This plate closes the right belt drive of a wheelchair drive unit and carries the wheel's outer bearing, 32 mm outside and 9 wide, from 2 to 11 mm out from the plate's inner face. With y forward and z up from the floor under the axle, the axle lies at (0, 62.5); three spacers with M6 threads and 9 mm spigots, 4 long, meet the inner face at (−160, 46), (59, 76) and (−160, 108), a belt guard with a belly of 53.5 mm radius round the axle closes against it, a bearing cap 5 mm thick takes three M4 screws on a 46 mm circle, and a key must reach idler screws behind it at (−75.3, 98.1) and (−82.8, 53.5), whose heads stand 6 mm out past the inner face, and their hubs 1 mm. The wheel loads the bearing with up to 630 N, its hub begins 16 mm out from the inner face, floor joints are 4 mm high, and ten plates are needed a year.

I cut the outline by laser from 10 mm 6061-T6 and then machine the seat, the holes and the pockets. The lower edge follows the guard's belly, so the plate closes the bay and still clears the floor by 9 mm.

The bearing's seat is bored 8 mm deep from outside, at 31.99 mm for a press fit, and leaves a 2 mm lip with a 28 mm opening. The bearing stands 1 mm proud for the cap to cover. At 630 N the seat sees about 630 / (32 × 8) = 2.5 MPa.

Two of the spacer holes are 9 mm and locate the plate. The third is 9.4 mm, so its spigot can't fight them. All three are countersunk. A countersunk head centres itself, so the third spacer, which has the same play in the inner plate at its other end, is tightened there only after this plate's screws.

Three pockets, 7.5 mm deep in the inner face, take off about 230 g and leave a 2.5 mm skin that still closes the bay. The largest also makes room for the idlers' hubs, which stand 1 mm into it and at 13 mm across flats are too wide for the key holes, so it can't be left out. The screws' heads, 8.5 mm wide, end 1.5 mm short of the skin, in line with those holes. Two 10 mm holes let the key through.

CAD program (FreeCAD, mm):

```python
"""Side plate right. Lies flat with its outer face up: x here is the brief's y (forward), y is its z (up from the floor),
and z = 0 is the inner face."""

import math
import FreeCAD as App
import Part
from FreeCAD import Vector

SINK = {4: 9, 5: 11.3, 6: 13.5}  # countersinks for ISO 10642 heads
LEAD = 0.5  # lead-in chamfers


def circle_of(count, diameter, start=0, centre=(0, 0)):
    """Points evenly spaced on a pitch circle."""
    angles = [math.radians(start + 360 * k / count) for k in range(count)]
    return [(centre[0] + diameter / 2 * math.cos(a), centre[1] + diameter / 2 * math.sin(a)) for a in angles]


def oblong(x0, y0, x1, y1, r):
    return [(x0, y0, r), (x1, y0, r), (x1, y1, r), (x0, y1, r)]


TYRE_D = 125
AXLE_Z = TYRE_D / 2
BASE_Z = 30
SIDE_T = 10
SIDE_TOP = 121
SIDE_NOSE = 72
SIDE_ROUND = 45
BACK_Y, REAR_T = -170, 4  # rear end of the inner plates
SPACERS = [(-160, 46), (59, 76), (-160, 108)]  # (y, z); the first two locate the plates on each other
SPIGOT_D = 9
SPIGOT_FREE = 9.4
BEARINGS = {"6002": (15, 32, 9), "6901": (12, 24, 6), "6001": (12, 28, 8), "6900": (10, 22, 6)}
FLOATING = ("6901", "6900")  # their outer rings slide in H7 seats; the others are pressed into M7 seats
BORE = {name: outside + (0.01 if name in FLOATING else -0.01) for name, (_, outside, _) in BEARINGS.items()}
SEAT_DEPTH, LIP_D = 8, 28
CAP_SCREWS = circle_of(3, 46)
MOTOR_Y, MOTOR_Z = -116, 82
BELT_PITCH = 5
BELT_TEETH = 88
BELT_BACK = 1.17
SMALL_TEETH, LARGE_TEETH = 15, 60
SMALL_R, LARGE_R = (teeth * BELT_PITCH / math.tau for teeth in (SMALL_TEETH, LARGE_TEETH))
CENTRES = math.hypot(MOTOR_Y, MOTOR_Z - AXLE_Z)
BELT_TILT = math.degrees(math.atan2(AXLE_Z - MOTOR_Z, -MOTOR_Y))
IDLER_D, IDLER_ALONG = 20, 36
ECCENTRIC = 1.5
BEAM_ALONG = IDLER_ALONG + ECCENTRIC
KEY_HOLE_D = 10  # in the side plate, for the key of an idler's screw
GUARD_BELLY, GUARD_SLOPE = 53.5, 40  # radius under the wheel pulley, and the angle of the ramps that lead to it


def on_belt_line(along, across):
    """(y, z) of a point given from the motor's axis, along and across the line to the axle."""
    a = math.radians(BELT_TILT)
    return MOTOR_Y + along * math.cos(a) - across * math.sin(a), MOTOR_Z + along * math.sin(a) + across * math.cos(a)


def belt_half(across):
    """With the idlers so far from the line of centres: the angles at which the belt leaves the small pulley and meets
    the large one, and the lengths of its three arcs and two spans in between."""
    idler = IDLER_D / 2 + BELT_BACK
    near, far = math.hypot(IDLER_ALONG, across), math.hypot(CENTRES - IDLER_ALONG, across)
    leave = math.atan2(across, IDLER_ALONG) + math.acos((SMALL_R + idler) / near)
    meet = math.atan2(across, IDLER_ALONG - CENTRES) - math.acos((LARGE_R + idler) / far)
    return leave, meet, [SMALL_R * (math.pi - leave), math.sqrt(near ** 2 - (SMALL_R + idler) ** 2), idler * (meet - leave),
                         math.sqrt(far ** 2 - (LARGE_R + idler) ** 2), LARGE_R * meet]


IDLER_ACROSS = min((k / 20 for k in range(400, 520)), key=lambda t: abs(2 * sum(belt_half(t)[2]) - BELT_PITCH * BELT_TEETH))


def shifted(points, by):
    return [(x + by[0], y + by[1]) for x, y in points]


IDLER_SCREWS = [on_belt_line(BEAM_ALONG, way * IDLER_ACROSS) for way in (1, -1)]
RAMP = math.tan(math.radians(GUARD_SLOPE))
KEEL = AXLE_Z - GUARD_BELLY / math.cos(math.radians(GUARD_SLOPE))  # where the two ramps would meet
BELLY_AND_NOSE = [(0, KEEL, GUARD_BELLY), (SIDE_NOSE, KEEL + SIDE_NOSE * RAMP, SIDE_ROUND), (SIDE_NOSE, SIDE_TOP, SIDE_ROUND)]
SIDE_OUTLINE = [(BACK_Y - REAR_T, BASE_Z, 8), ((KEEL - BASE_Z) / RAMP, BASE_Z, 10), *BELLY_AND_NOSE, (BACK_Y - REAR_T, SIDE_TOP, 8)]
SIDE_POCKETS, SIDE_POCKET_DEPTH = [oblong(-149, 37, -28, 114, 9), oblong(-22, 88, 44, 114, 9), oblong(-21, 18, 21, 36, 8)], 7.5


def contour(corners):
    """A flat shape from its corners, each rounded with its own radius."""
    points = [Vector(x, y, 0) for x, y, _ in corners]
    arcs = []
    for i, (_, _, radius) in enumerate(corners):
        corner = points[i]
        back = (points[i - 1] - corner).normalize()
        ahead = (points[(i + 1) % len(points)] - corner).normalize()
        half = back.getAngle(ahead) / 2
        inward = (back + ahead).normalize()
        reach = radius / math.tan(half)
        arcs.append((corner + back * reach, corner + inward * (radius / math.sin(half) - radius), corner + ahead * reach))
    edges = []
    for i, (start, middle, end) in enumerate(arcs):
        edges.append(Part.Arc(start, middle, end).toShape())
        edges.append(Part.LineSegment(end, arcs[(i + 1) % len(arcs)][0]).toShape())
    return Part.Face(Part.Wire(edges))


def through(shape, points, diameter):
    """Cuts holes along z right through the piece."""
    for x, y in points:
        shape = shape.cut(Part.makeCylinder(diameter / 2, SIDE_T + 2, Vector(x, y, -1)))
    return shape


def cut_out(shape, outlines, thickness):
    for corners in outlines:
        shape = shape.cut(contour(corners).extrude(Vector(0, 0, thickness)))
    return shape


def lead_in(shape, points, z, diameter, size=LEAD, way=1):
    """Chamfers or countersinks the mouths of holes in the face at z, which looks up (way 1) or down."""
    for x, y in points:
        shape = shape.cut(Part.makeCone(diameter / 2 + size, diameter / 2, size, Vector(x, y, z), Vector(0, 0, -way)))
    return shape


plate = contour(SIDE_OUTLINE).extrude(Vector(0, 0, SIDE_T))
plate = cut_out(plate, SIDE_POCKETS, SIDE_POCKET_DEPTH)
plate = through(plate, [(0, AXLE_Z)], LIP_D)
plate = through(plate, IDLER_SCREWS, KEY_HOLE_D)
plate = plate.cut(Part.makeCylinder(BORE["6002"] / 2, SEAT_DEPTH, Vector(0, AXLE_Z, SIDE_T - SEAT_DEPTH)))
plate = lead_in(plate, [(0, AXLE_Z)], SIDE_T, BORE["6002"])
plate = through(plate, shifted(CAP_SCREWS, (0, AXLE_Z)), 4)  # M4
plate = through(plate, SPACERS[:2], SPIGOT_D)
plate = through(plate, SPACERS[2:], SPIGOT_FREE)
plate = lead_in(plate, SPACERS, SIDE_T, SPIGOT_D, (SINK[6] - SPIGOT_D) / 2)
plate = lead_in(plate, SPACERS, 0, SPIGOT_D, way=-1)

result = plate.removeSplitter()
Part.show(result)
```
